Pulling and steering forces pass from a wagon's handle to its front axle through this arm. Datum is the front face of the 25 mm square axle tube, at its mid-height: an upright steering sleeve, 27 mm in diameter, crosses the arm 17.5 mm ahead, and the handle's pivot, an M8 bolt, is 192 mm ahead at the same height. The handle's foot is a sleeve 14 mm in diameter and 34.8 mm long, turning round a 35.6 mm spacer that the bolt clamps; it swings from 13° behind upright to 16° below horizontal in front. The pull is 300 N, possibly sideways, at a grip 852 mm from the pivot, and a lifted wheel twists the arm with 152 Nm. Used outdoors; 10,000 a year.

One length of 40 × 20 × 2 tube can be both arm and fork. Its 36 mm inside width takes the spacer with 0.4 mm to spare before coating, so no fork has to be welded on.

At the front only the top wall is milled away, over 22 mm, with 4 mm corner radii. The cheeks stay joined by the floor, and the handle can swing up and forwards. An 8.5 mm hole goes through both cheeks in one pass, so they line up.

A 27.2 mm hole takes the sleeve. The pivot doesn't let the handle swing sideways, so with the handle level and the steering against its stop, a sideways 300 N gives 300 × (0.852 + 0.1745) = 308 Nm there. That is about 175 MPa on the 1,760 mm³ left, half of S355's yield strength of 355 MPa. Twist gives 152,000 / (2 × 684 × 2) = 56 MPa of shear in the closed tube behind the sleeve.

The fork as drawn is too weak for the same sideways pull with the handle upright. That twists the arm ahead of the sleeve with 300 × 0.852 = 256 Nm. The closed tube takes it at 94 MPa, but in the open fork it pushes one cheek up and the other down with 256,000 / 38 = 6.7 kN. Where the top wall begins, 11 mm behind the bolt, that bends each 2 × 20 mm cheek with 74 Nm: 74,000 / 133 = 556 MPa alone, and still some 440 MPa with the floor's help, over the yield strength of 355 MPa. A 20 × 3 mm flat of S355, 40 mm long, must be welded outside each cheek before the milling and drilling, and the bolt must be 60 mm long. The cheeks are then 5 mm thick and 41 mm apart, and take 6.2 kN and 69 Nm at about 206 MPa, even without the floor.

It is S355, sawn to 203 mm, milled, drilled, welded and powder coated.

The part in FreeCAD (millimetres):

```python
"""Tongue. From the axle tube at y = 0 forward to the fork."""

import FreeCAD as App
import Part
from FreeCAD import Vector

SQUARE = 25
CROSS_W = 30
TONGUE_W, TONGUE_H, TONGUE_WALL, TONGUE_R = 40, 20, 2, 3
REAR_Y = 280
SOCKET_Y = REAR_Y
CROSS_Y = -SOCKET_Y - (SQUARE + CROSS_W) / 2
KINGPIN_Y = CROSS_Y
TRAIL = 30
FRONT_Y = KINGPIN_Y + TRAIL
SLEEVE_HOLE = 27.2
HINGE_Y, FORK_END, FORK_L, FORK_R, HINGE_HOLE = -482, 11, 22, 4, 8.5
TONGUE_Y = FRONT_Y - SQUARE / 2
TONGUE_L = TONGUE_Y - HINGE_Y + FORK_END

X, Y, Z = Vector(1, 0, 0), Vector(0, 1, 0), Vector(0, 0, 1)


def fillet_along(box, axis, r):
    edges = [
        e for e in box.Edges if abs(e.tangentAt(e.FirstParameter).dot(axis)) > 0.99
    ]
    return box.makeFillet(r, edges)


def square_tube(w, h, wall, r, length):
    outside = Part.makeBox(w, length, h, Vector(-w / 2, -length, -h / 2))
    inside = Part.makeBox(
        w - 2 * wall,
        length,
        h - 2 * wall,
        Vector(-w / 2 + wall, -length, -h / 2 + wall),
    )
    return fillet_along(outside, Y, r).cut(fillet_along(inside, Y, r - wall))


sleeve_hole = Part.makeCylinder(
    SLEEVE_HOLE / 2, 2 * TONGUE_H, Vector(0, KINGPIN_Y - TONGUE_Y, -TONGUE_H), Z
)
fork = fillet_along(
    Part.makeBox(
        TONGUE_W - 2 * TONGUE_WALL,
        2 * FORK_L,
        TONGUE_R,
        Vector(
            -TONGUE_W / 2 + TONGUE_WALL,
            -TONGUE_L - FORK_L,
            TONGUE_H / 2 - TONGUE_R,
        ),
    ),
    Z,
    FORK_R,
)
hinge_hole = Part.makeCylinder(
    HINGE_HOLE / 2, 2 * TONGUE_W, Vector(-TONGUE_W, HINGE_Y - TONGUE_Y, 0), X
)

tongue = (
    square_tube(TONGUE_W, TONGUE_H, TONGUE_WALL, TONGUE_R, TONGUE_L)
    .cut(sleeve_hole)
    .cut(fork)
    .cut(hinge_hole)
    .removeSplitter()
)

result = tongue
Part.show(result)
```
